Six lithium-ion cells, 16.4 across and 50 long, stand in an arc inside a battery case; a holder grips them at each end. Datum: the arc's centre and the cells' end face, x towards the arc's middle.

- Cells: on radius 30.2, every 33.4°, so 17.4 apart.
- Copper links, 6 × 23 × 0.3, lie on the end faces between neighbouring cells, each with a tongue inwards to radius 23.8. A 1 mm wire, its tap, leaves each at radius 25 and runs up to the board on the upper holder; those of the lower links pass between the cells.
- End cells: a bent tab 5 wide and 0.3 thick rises at radius 25, from a foot that reaches 8.2 outwards on the cell's upper end.
- Case: inside 41.8 ahead and about 41 to each side, but only about 38.7 from the centre at 33° to either side of x, round a bay of 20.3 radius. Its flat back wall stands at x = -6.2 inside. Bosses of 5.6 mm stand at (38, 0) and (14.7, ±34). A 1.6 mm lead passes each end cell at (-2.6, ±36.8).

The cells must not touch each other in a jolt. Make 200 a year, two per pack, alike if possible.

One shape serves both ends: it has channels for all five links, though each end uses only some of them. That saves a second part and a mix-up in assembly.

Each cell stands 4 mm deep in a pocket of 16.7 mm. The links' channels cut through the narrowest place between the pockets; on their outer side, webs at least 2 mm thick remain, and on their inner side, behind the links' tongues, webs over 4 mm thick, whose tips beside each tongue run out to an edge. These webs keep the cells about 1 mm apart. The floor is 1.8 thick. Channels 1 mm deep hide the links and their welds, and leave 0.8 mm of insulation over them. Holes of 1.6 mm let the wires through at radius 25, and slots of 5.8 × 0.8 the end tabs.

The outline stays at least 0.3 inside the case. It is cut away round the three bosses and at two corners, where the leads pass. Thin walls and many small openings suit PA12 powder printing, lying flat. The cells are glued in, so no clips are needed.

The part in CadQuery (millimetres):

```python
"""Cell holder. One at each end of the cells, which stand on z = 0. It keeps them 1 apart and off the shell, covers the links, and leads the taps and the end tabs."""

import math
from itertools import accumulate
import cadquery as cq

DECK_PLAN = [(43.3, 0), (42, 6.5), (38.8, 13), (32.3, 24), (26, 32.7), (17, 38.7), (5, 41.6), (-8, 42.8), (-22, 39.2), (-32, 30.3), (-38.3, 19), (-40.2, 9), (-40.6, 0)]
FACE_X = -8
SLEEVE_R = 18.5
SLEEVE_BLEND = 6
GAP = 0.3
BOSS_R = 3
PACK_WALL = 1.5
CELL_D = 16.4
CELL_R = 30.2
CELL_STEP = 33.4
CELLS = 6
HOLDER_FLOOR, HOLDER_WALL, HOLDER_R, HOLDER_PLAY, HOLDER_CHANNEL, HOLDER_CORNER = 1.8, 4, 36, 0.3, 1, (3, 35.3)
LINK_W = 6
LINK_LEN = 23
LINK_TONGUE_W = 2.4
LINK_TONGUE_R = 23.8
END_TAB_FOOT = 8.2
END_TAB_SLOT = (5.8, 0.8)
LID_SCREWS = [(38, 0), (14.7, 34), (14.7, -34)]
TAP_D = 1
TAP_R = 25
LINK_R = CELL_R * math.cos(math.radians(CELL_STEP / 2))
CELL_ANGLES = [CELL_STEP * (k - (CELLS - 1) / 2) for k in range(CELLS)]
LINK_ANGLES = [(a + b) / 2 for a, b in zip(CELL_ANGLES, CELL_ANGLES[1:])]

HEIGHT = HOLDER_FLOOR + HOLDER_WALL
BOTTOM = cq.Plane.XY(origin=(0, 0, -HOLDER_FLOOR))
CHANNEL = cq.Plane.XY(origin=(0, 0, -HOLDER_CHANNEL))


def polar(r, angle):
    return r * math.cos(math.radians(angle)), r * math.sin(math.radians(angle))


def plan(half, inset=0):
    """A closed, symmetric outline through the points of one half, drawn in by inset."""
    ring = [cq.Vector(x, y, 0) for x, y in [*half, *[(x, -y) for x, y in half[-2:0:-1]]]]
    inward = [cq.Vector(0, 0, 1).cross((p - a).normalized() + (b - p).normalized()).normalized() for a, p, b in zip([ring[-1], *ring], ring, [*ring[1:], ring[0]])]
    steps = [math.dist(a, b) for a, b in zip(half, half[1:])]  # the spline is spaced as its points are
    return cq.Workplane(BOTTOM).spline(
        [(p + n * inset).toTuple() for p, n in zip(ring, inward)],
        periodic=True,
        parameters=[0, *accumulate(steps + steps[::-1])],
        makeWire=True,
    )


def sleeve_front(gap):
    """All in front of the flat back wall and its bay, rounded where they meet; gap widens the bay."""
    r, blend = SLEEVE_R + gap, SLEEVE_BLEND - gap
    x = FACE_X + SLEEVE_BLEND
    y = math.sqrt((SLEEVE_R + SLEEVE_BLEND) ** 2 - x ** 2)
    return (
        cq.Workplane(BOTTOM)
        .moveTo(x - blend, -60)
        .lineTo(x - blend, -y)
        .radiusArc((x, blend - y), blend)
        .lineTo(0, -r)  # the battery's opening runs straight back
        .threePointArc((r, 0), (0, r))
        .lineTo(x, y - blend)
        .radiusArc((x - blend, y), blend)
        .lineTo(x - blend, 60)
        .lineTo(60, 60)
        .lineTo(60, -60)
        .close()
    )


def link_pocket(play):
    """The tap is soldered to its tongue, away from the cells."""
    depth = HOLDER_CHANNEL + HOLDER_WALL
    tongue = (
        cq.Workplane(CHANNEL)
        .center((LINK_TONGUE_R - LINK_R) / 2, 0)
        .slot2D(LINK_R - LINK_TONGUE_R + 2 * play, LINK_TONGUE_W + 2 * play)
        .extrude(depth)
    )
    return (
        cq.Workplane(CHANNEL)
        .rect(LINK_W + 2 * play, LINK_LEN + 2 * play)
        .extrude(depth)
        .edges("|Z")
        .fillet(1)
        .union(tongue)
        .translate((LINK_R, 0, 0))
    )


CELL_SPOTS = [polar(CELL_R, a) for a in CELL_ANGLES]

# outline
holder = (
    cq.Workplane(BOTTOM)
    .circle(CELL_R + CELL_D / 2)
    .extrude(HEIGHT)
    .intersect(plan(DECK_PLAN, PACK_WALL + GAP).extrude(HEIGHT))
    .intersect(sleeve_front(GAP + PACK_WALL + GAP).extrude(HEIGHT))
)
for x, y in LID_SCREWS:
    width = 2 * (BOSS_R + 0.1)
    holder = holder.cut(
        cq.Workplane(BOTTOM)
        .center(1.2 * x, 1.2 * y)
        .slot2D(0.4 * math.hypot(x, y) + width, width, math.degrees(math.atan2(y, x)))
        .extrude(HEIGHT)
    )
holder = holder.cut(
    cq.Workplane(BOTTOM)
    .pushPoints([(HOLDER_CORNER[0] - 10, side * (HOLDER_CORNER[1] + 5)) for side in (-1, 1)])
    .rect(20, 10)
    .extrude(HEIGHT)  # the pack's leads pass here
)

# walls between the cells
holder = holder.cut(cq.Workplane("XY").circle(HOLDER_R + 10).circle(HOLDER_R).extrude(HOLDER_WALL))
for spot in CELL_SPOTS:
    holder = holder.cut(
        cq.Workplane("XY").center(*spot).circle((CELL_D + HOLDER_PLAY) / 2).extrude(HOLDER_WALL)
    )

# links and their taps
link = link_pocket(GAP)
for angle in LINK_ANGLES:
    holder = holder.cut(link.rotate((0, 0, 0), (0, 0, 1), angle))
holder = holder.cut(
    cq.Workplane(BOTTOM)
    .pushPoints([polar(TAP_R, angle) for angle in LINK_ANGLES])
    .circle(TAP_D / 2 + GAP)
    .extrude(HOLDER_FLOOR)
)

# end tabs
tab_foot = (
    cq.Workplane(CHANNEL)
    .center(TAP_R + END_TAB_FOOT / 2, 0)
    .rect(END_TAB_FOOT + END_TAB_SLOT[1], END_TAB_SLOT[0])
    .extrude(HOLDER_CHANNEL + HOLDER_WALL)
)
tab_slot = cq.Workplane(BOTTOM).center(TAP_R, 0).rect(*END_TAB_SLOT[::-1]).extrude(HOLDER_FLOOR)
for k in (0, -1):
    holder = holder.cut(tab_foot.translate((-0.0, 0, 0)).rotate((0, 0, 0), (0, 0, 1), CELL_ANGLES[k]))
    holder = holder.cut(tab_slot.rotate((0, 0, 0), (0, 0, 1), CELL_ANGLES[k]))

result = holder
```
